This foot carries a welding robot's swivel drive. Datum: centre of the underside, X forward, Z up; mm. Floor: four M10 on a 160 square, two 6 dowels at (82, ±62). Reducer: face at Z 176, pilot 88, twelve M5 on 100 from 15°, ring 142, grease port at (43, 26). A 142×150×5 seal ends at Z 198; the turret, 158 across, turns 1 above. Motor: 60 square, X −53, Z 24 to 136, enters from below; its plate's top is at Z 141, M4 at (−48, ±41), (−24, ±58). Earth screw: (4, 62). Connector plate: 100×148, X −102, Z 90, six M4 at Y ±43.5, 60 apart. Bottom plate: 180 disc, 50×92 tail at X −76, fourteen M4 on 169 (sixteenths from 11.25°, without the rear two) and three at X −95.5, Y 0 and ±34. The turret swings ±170°; its 13 stop buffer circles at radius 88, down to Z 191. Tilt 345 N m, swivel 178 N m. Hosed down. 800 yearly.

The pedestal has to house the motor, seal the drive and take 345 N m of tilt. A hollow shape with a deck inside suits sand casting in A356, upright round one core, with 5 mm walls.

It grows from a 158 mm neck, which matches the turret, to a 188 mm foot, 15 mm thick. Four scallops free the floor bolts, so they stay inside the foot. Two of them share the tilt: 345 / (0.16 × 2) = 1.1 kN each.

The reducer sits on a 10 mm deck at Z 176, with the seal's seat bored above it. Posts under the deck meet the motor plate at Z 141, and the 156 mm floor opening has a tail that lets the motor in. Notches 4 mm deep leave the foot standing on its corners.

A lug at the back meets the buffer about 172° either way. Two plugs at the front serve the grease: the lower feeds the reducer's port, the upper lets old grease out.

The part in CadQuery (millimetres):

```python
"""Pedestal."""

import math
import cadquery as cq

stock = 2  # on machined faces of castings
draft = math.tan(math.radians(1.2))
lead = 0.5  # lead-in chamfers
blend = 4  # on the edges and in the corners of castings
pitch = {4: 0.7, 6: 1}
tap_drill = {4: 3.3, 6: 5}
clear = {5: 5.5, 10: 12}
point = math.tan(math.radians(20))  # of a 140 degree drill


def above(z, x=0, y=0):
    return cq.Plane((x, y, z), (1, 0, 0), (0, 0, 1))


def below(z, x=0, y=0):
    return cq.Plane((x, y, z), (1, 0, 0), (0, 0, -1))


def front(x, y=0, z=0):
    """Faces +X. Its X and Y are y and z."""
    return cq.Plane((x, y, z), (0, 1, 0), (1, 0, 0))


def back(x, y=0, z=0):
    """Faces -X. Its X and Y are -y and z."""
    return cq.Plane((x, y, z), (0, -1, 0), (-1, 0, 0))


def polar(r, angle):
    return r * math.cos(math.radians(angle)), r * math.sin(math.radians(angle))


def ring(d, count, start=0):
    return [polar(d / 2, start + 360 * k / count) for k in range(count)]


def grid(xs, ys):
    return [(x, y) for x in xs for y in ys]


def flipped(spots):
    return [(x, -y) for x, y in spots]


def placed(tool, plane, spots=((0, 0),)):
    """Copies of a solid at spots on the plane."""
    return cq.Workplane(plane).pushPoints(spots).eachpoint(lambda loc: tool.val().moved(loc), True)


def turned(profile):
    """A solid of revolution about Z, from (radius, z) corners."""
    return cq.Workplane("XZ").polyline(profile).close().revolve(360, (0, 0), (0, 1))


def stepped(steps):
    """A round bar along Z, from (diameter, z) corners."""
    return turned([(0, steps[0][1]), *[(d / 2, z) for d, z in steps], (0, steps[-1][1])])


def rounded(length, width, corner):
    """A rectangle with round corners."""
    outline = cq.Sketch().rect(length, width)
    return outline.vertices().fillet(corner) if corner else outline


def block(plane, length, width, corner, height):
    """A pad or core print that rises from the plane, with draft."""
    less = 2 * draft * abs(height)
    end = rounded(length - less, width - less, corner and max(corner - less / 2, 1))
    return (
        cq.Workplane(plane)
        .placeSketch(rounded(length, width, corner), end.moved(cq.Location((0, 0, height))))
        .loft(ruled=True)
    )


def squared(low, across_low, high, across_high):
    """A square frustum between two heights."""
    return (
        cq.Workplane(above(low))
        .rect(across_low, across_low)
        .workplane(offset=high - low)
        .rect(across_high, across_high)
        .loft()
    )


def pocket(plane, size, depth, spots=((0, 0),)):
    """Room with round corners that runs into the piece from the plane; size is (length, width, corner radius)."""
    return placed(cq.Workplane().placeSketch(rounded(*size)).extrude(-depth), plane, spots)


def seat(plane, d, depth):
    return cq.Workplane(plane).circle(d / 2).extrude(-depth)


def spot_face(plane, d, over, spots):
    return cq.Workplane(plane).pushPoints(spots).circle(d / 2).extrude(over)


def bore(plane, d, depth):
    r = d / 2
    return placed(turned([(0, 0), (r + lead, 0), (r, -lead), (r, -depth), (0, -depth)]), plane)


def drill(plane, d, depth, spots=((0, 0),)):
    r = d / 2
    return placed(turned([(0, 0), (r, 0), (r, -depth), (0, -depth - r * point)]), plane, spots)


def tap(plane, size, spots, depth=0, through=0):
    """Tapped holes with their core holes; through is the thickness of a wall that they go through."""
    r, core = size / 2, tap_drill[size] / 2
    end = through + 2 * pitch[size] if through else depth
    floor = end + 0.5 if through else depth + 2 * pitch[size]
    return placed(turned([(0, 0), (r, 0), (r, -end), (core, -end), (core, -floor), (0, -floor - core * point)]), plane, spots)


# the S reducer
s_pilot, s_circle, s_outer, s_bolt = 88, 100, 142, 5
s_first = 15  # the angle of the first screw in the fixed face
seals = {"S": (142, 150, 5)}
foot, foot_t, foot_corner, bolt_square = 188, 15, 13, 160
notch_size, notch_z = (96, 30, 5), 4  # the foot stands on its corners
datum_width, datum_at = 60, 92  # flats on the foot's edges, which it is pushed against its stops by
neck_d, neck_z = 158, 198
cone_d, cone_z = 246, 180  # the cone at the foot, and where it runs into the neck
scallop, scallop_r = 60, 10
box_x, box_half, box_top, box_r = 102, 54, 189, 24  # the connector box at the back
base_wall = 5
s_seat, s_deck = 176, 166  # top and underside of the deck under the S reducer
s_recess, s_cored = s_outer + 2, 118
s_motor_z = 136
big_plate = 5
s_posts, earth_post = [(-48, 41), (-48, -41), (-24, 58), (-24, -58)], (4, 62)
posts = [*s_posts, earth_post]
dowel_d, dowel_spots = 6, grid([82], (-62, 62))  # locate the foot on its plate
floor_z, floor_d, hatch_d = 5.5, 181, 156  # bottom plate
hatch_tail, floor_tail = (40, 72, 8), (50, 92, 8)  # the way in for the S motor, and the plate over it
hatch_tail_x, floor_tail_x = -70, -76
floor_spots = [spot for spot in ring(169, 16, 11.25) if spot[0] > -75] + grid([-95.5], (-34, 0, 34))
window_size, window_z = (72, 126, 8), 90  # behind the connector plate
panel_spots = grid((-43.5, 43.5), (-60, 0, 60))
grease_y, grease_x, grease_z = 26, 78, (187, 170)
inlet_d, inlet_x = 4, 43  # from the lower plug to the reducer's port; the old grease leaves by the recess and the upper plug
stop_r, stop_size = 88, (18, 12, 3)  # the circle of the S buffer, and the lug that it meets


def corner_spots(across):
    """Centres of the four upright scoops that leave the floor bolts free."""
    return grid(*[(-across - 40, across + 40)] * 2)


def scoop_rim(edge):
    """The edges where the scoops meet the outside, without those that lie low down."""
    centre = edge.Center()
    near, far = sorted((abs(centre.x), abs(centre.y)))
    wall_seam = abs(far - (scallop + scallop_r)) < 1  # where a scoop's flat wall runs into its round corner
    return near > 55 and not wall_seam and edge.BoundingBox().zmax > foot_t


def pedestal_skin():
    skin = (
        cq.Workplane("XZ")
        .moveTo(0, 10)
        .lineTo(cone_d / 2, 10)
        .lineTo(neck_d / 2 + 2.5, cone_z)
        .tangentArcPoint((neck_d / 2, neck_z + stock), relative=False)
        .lineTo(0, neck_z + stock)
        .close()
        .revolve(360, (0, 0), (0, 1))
        .intersect(squared(10, foot - 2, neck_z + stock, neck_d + 1))
    )
    for x, y in corner_spots(scallop - 2):
        skin = skin.cut(block(above(cone_z + 4, x, y), 80, 80, scallop_r + 2, -cone_z))
    skin = skin.edges().filter(scoop_rim).fillet(blend)
    box = (
        block(above(-stock, -(box_x + 30 + stock + 4) / 2), box_x - 30 + stock + 4, 2 * box_half + 6, 0, box_top + stock)
        .faces(">Z")
        .edges("not >X")
        .fillet(box_r)
    )
    return (
        skin.union(box)
        .union(block(above(-stock), foot, foot, foot_corner, foot_t + stock))
        .union(block(above(box_top - 20, -stop_r + 3), *stop_size, 28))
    )


def pedestal_room():
    box_room = s_deck - stock - foot_t - 0.5
    post_h = s_deck - s_motor_z - big_plate + stock
    return (
        stepped([(cone_d - 2 * base_wall - 3, foot_t), (neck_d - 2 * base_wall + 12, s_deck - stock)])
        .intersect(squared(10, foot - 2 - 2 * base_wall, neck_z, neck_d + 1 - 2 * base_wall))
        .cut(pocket(above(cone_z), (80, 80, scallop_r + base_wall + 1), cone_z, corner_spots(scallop - base_wall - 1)))
        .union(pocket(above(foot_t + box_room, -box_x / 2 - 17), (box_x - 50, 2 * box_half - 2 * base_wall - 2, 12), box_room))
        .cut(placed(stepped([(12 + 3 * draft * post_h, 0), (12, post_h)]), below(s_deck), flipped(posts)))
        .union(stepped([(hatch_d - 2, -25), (hatch_d, -stock), (hatch_d, foot_t + 1)]))
        .union(pocket(above(foot_t + 5, hatch_tail_x), hatch_tail, 15 + foot_t + 5))
        .union(pocket(back(-box_x - 20, z=window_z), window_size, 34))
        .union(stepped([(s_pilot - 4, s_deck - 5), (s_pilot - 4, s_seat + stock), (s_cored - 1, s_seat + stock), (s_cored, neck_z + stock), (s_cored - 2, neck_z + 20)]))
    )


pedestal = pedestal_skin().cut(pedestal_room())

# foot
pedestal = (
    pedestal.cut(cq.Workplane(below(0)).rect(240, 200).extrude(5))
    # recess for the bottom plate, and for its tail
    .cut(seat(below(0), floor_d, floor_z))
    .cut(pocket(below(0, floor_tail_x - 10), (floor_tail[0] + 20, floor_tail[1] + 1, 9), floor_z))
    # notches at the sides and at the front
    .cut(pocket(below(0), notch_size, notch_z, [(0, -95), (0, 95)]))
    .cut(pocket(below(0), (notch_size[1], notch_size[0], notch_size[2]), notch_z, [(95, 0)]))
    # datums at the sides and at the front
    .cut(pocket(below(0), (datum_width + 10, 20, 9), foot_t + 0.5, grid([0], (-datum_at - 10, datum_at + 10))))
    .cut(pocket(below(0), (20, datum_width + 10, 9), foot_t + 0.5, [(datum_at + 10, 0)]))
    # bottom plate screws, floor bolts, dowel holes
    .cut(tap(below(floor_z), 4, floor_spots, depth=6.5))
    .cut(drill(below(0), clear[10], foot_t + 1, grid(*[(-bolt_square / 2, bolt_square / 2)] * 2)))
    .cut(drill(below(0), dowel_d, 8, dowel_spots))
    # posts
    .cut(spot_face(below(s_motor_z + big_plate), 14, stock + 1, flipped(posts)))
)

# neck
pedestal = (
    pedestal.cut(cq.Workplane(above(neck_z)).rect(170, 170).extrude(5))
    # reducer seat, seal seat, reducer pilot, screw seat
    .cut(seat(above(neck_z), s_recess, neck_z - s_seat))
    .cut(bore(above(neck_z), seals["S"][1], seals["S"][2]))
    .cut(bore(above(s_seat), s_pilot, s_seat - s_deck + stock + 0.5))
    .cut(seat(above(s_deck), s_circle + 10, stock + 1))
    # reducer screws
    .cut(drill(above(s_seat), clear[s_bolt], s_seat - s_deck + 1, ring(s_circle, 12, s_first)))
    # reliefs in the posts
    .cut(drill(above(s_seat), 5, s_seat - s_motor_z - big_plate - 11, posts))
    # grease inlet
    .cut(drill(above(s_seat), inlet_d, s_seat - grease_z[1] + 1.5, [(inlet_x, grease_y)]))
    # post screws
    .cut(tap(above(s_motor_z + big_plate + 11), 4, posts, through=11))
)

# connector plate seat and screws
pedestal = (
    pedestal.cut(cq.Workplane(back(-box_x, z=window_z)).rect(130, 220).extrude(8))
    .cut(tap(back(-box_x, z=window_z), 4, panel_spots, depth=6.5))
)

# grease plug seats, outlet plug, inlet way, inlet plug
pedestal = (
    pedestal.cut(spot_face(front(grease_x - 3), 11, 10, [(grease_y, z) for z in grease_z]))
    .cut(tap(front(grease_x - 3), 6, [(grease_y, grease_z[0])], through=10))
    .cut(drill(front(grease_x - 3), inlet_d, grease_x - inlet_x - 3, [(grease_y, grease_z[1])]))
    .cut(tap(front(grease_x - 3), 6, [(grease_y, grease_z[1])], depth=10))
)

# zero mark: a dimple, drilled in a jig. With a joint at 0, the marks of its two links stand in line, and its encoder is set again by them.
pedestal = pedestal.cut(drill(cq.Plane((0, neck_d / 2 + 1.4, neck_z - 4), (1, 0, 0), (0, 1, 0)), 2, 1.8))

result = pedestal
```
